An actuator's rectangular aluminium tube stands over a shallow groove in a die-cast gearbox. This part keeps rain and dust out of that joint.

- Tube end: 29.5 × 33 mm outside, corners R2.5, wall 1.5 mm.
- Groove: 1 mm deep. At its mouth it runs from 0.25 mm outside the tube's outline to 2.1 mm inside it; its sides taper, so its floor is about 0.1 mm narrower.
- Four M2.5 screws pull the tube down until its inner ports, which end level with its wall, touch the casting inside the groove. The part carries no structural load.
- The screws' 2.9 mm holes in the casting cut into the groove. The nearest hole comes within 1.4 mm of the tube's outer face, and its screw within 1.6 mm.
- An opening in the casting comes within 1.9 mm of the outer face of the tube's lower wall. The part must not hang into it.
- The groove's floor is as cast, not machined.
- IP54, −30 to +70 °C, some grease.
- 50,000 a year.

The groove's floor is as cast and the clamping distance is fixed by metal contact, so the seal has to absorb height errors without pushing the tube away. Solid rubber would need too much force for that. I use closed-cell NBR foam, which resists grease and doesn't soak up water.

The sheet is 1.5 mm thick. In a 1 mm groove it is squeezed by 0.5 mm, a third of its height.

The ring is 1.6 mm wide and starts 0.1 mm outside the tube, so it lies under the whole 1.5 mm wall. About 0.5 mm stays free on its inner side at the groove's floor, where the foam can spread. Its inner edge stays 0.4 mm clear of the opening. It laps the nearest screw hole by 0.1 mm and stays only 0.1 mm clear of the screw; foam that spreads against the thread there still seals under the rest of the wall.

A flat ring of constant thickness needs only a steel-rule die. The corners follow the tube, R2.6 outside and R1 inside.

The part in build123d (millimetres):

```python
"""Tube gasket, lying flat, with Y toward the tube's upper wall. The origin lies 3.5 mm above the ring's middle."""

from build123d import *

GASKET_T = 1.5
TUBE_GASKET_W = 1.6
TUBE_W = 29.5
TUBE_H = 33
TUBE_CORNER = 2.5
TUBE_TOP = 13  # the tube's upper face, above the origin
TUBE_MID = TUBE_TOP - TUBE_H / 2


def tube_outline(outset=0.0):
    with BuildSketch() as outline:
        with Locations((0, TUBE_MID)):
            RectangleRounded(TUBE_W + 2 * outset, TUBE_H + 2 * outset, TUBE_CORNER + outset)
    return outline.sketch


with BuildPart() as gasket:
    with BuildSketch():
        add(tube_outline(0.1))
        add(tube_outline(0.1 - TUBE_GASKET_W), mode=Mode.SUBTRACT)
    extrude(amount=GASKET_T)

result = gasket.part
```
